A 3 mm steel spindle leaves a small motor housing through its end wall and needs radial support there. Thrust is taken elsewhere, so the side load is light. It turns at up to about 800 rpm for a few seconds at a time, greased.

From the wall's outer face:
- the wall is 1 mm thick, with a 4 mm H7 hole; nothing may stand out in front of it
- behind the wall come a disc spring with a 5.2 mm bore, then a thrust bearing with a 5 mm bore, up to 5.7 mm; neither may be touched
- the spindle thickens to 4.98 mm at 4.4 mm, and that shoulder can move 0.2 mm toward the wall
- the spindle should be guided over as much length as this leaves

Quantity: 1,000 a year.

The 1 mm wall alone is too short to guide a 3 mm spindle, but there is unused space inside the spring and the thrust bearing. The bush reaches back into it and becomes 4 mm long, 1.3 times the spindle's diameter. That leaves 0.4 mm to the spindle's shoulder, twice what it can move.

A 4.02 mm spigot, 1 mm long, is pressed into the wall from inside, and a 4.9 mm shoulder stops it flush with the outer face. The shoulder's diameter also stays at least 0.05 mm clear of the bearing's bore all round.

The bore is turned to 3.05 mm. Pressing the spigot into the wall closes it there by up to about 0.01 mm, so the spindle still runs freely, with about 0.04 mm of play at the tightest place. Phosphor bronze suits steel with grease and a light load. Spigot, shoulder and bore are turned in one chucking, so the spindle stays on the housing's axis.

CAD program (CadQuery, mm):

```python
"""Spindle bush."""

import cadquery as cq

BUSH_EDGE = 0.15
SMALL_EDGE = 0.2
NOSE_FLOOR, NOSE_HOLE = 1, 4  # H7, for the bush
GUIDE_D, GUIDE_BORE, GUIDE_LENGTH = 4.9, 3.05, 4  # the spindle's radial bearing, which reaches into the front thrust bearing
GUIDE_SPIGOT = NOSE_HOLE + 0.02

bush = (
    cq.Workplane("XY")
    .circle(GUIDE_SPIGOT / 2)
    .extrude(NOSE_FLOOR)
    .faces(">Z")
    .workplane()
    .circle(GUIDE_D / 2)
    .extrude(GUIDE_LENGTH - NOSE_FLOOR)
    .edges("<Z or >Z")
    .chamfer(BUSH_EDGE)
    .faces(">Z")
    .workplane()
    .cskHole(GUIDE_BORE, GUIDE_BORE + 2 * SMALL_EDGE, 90)
)

result = bush
```
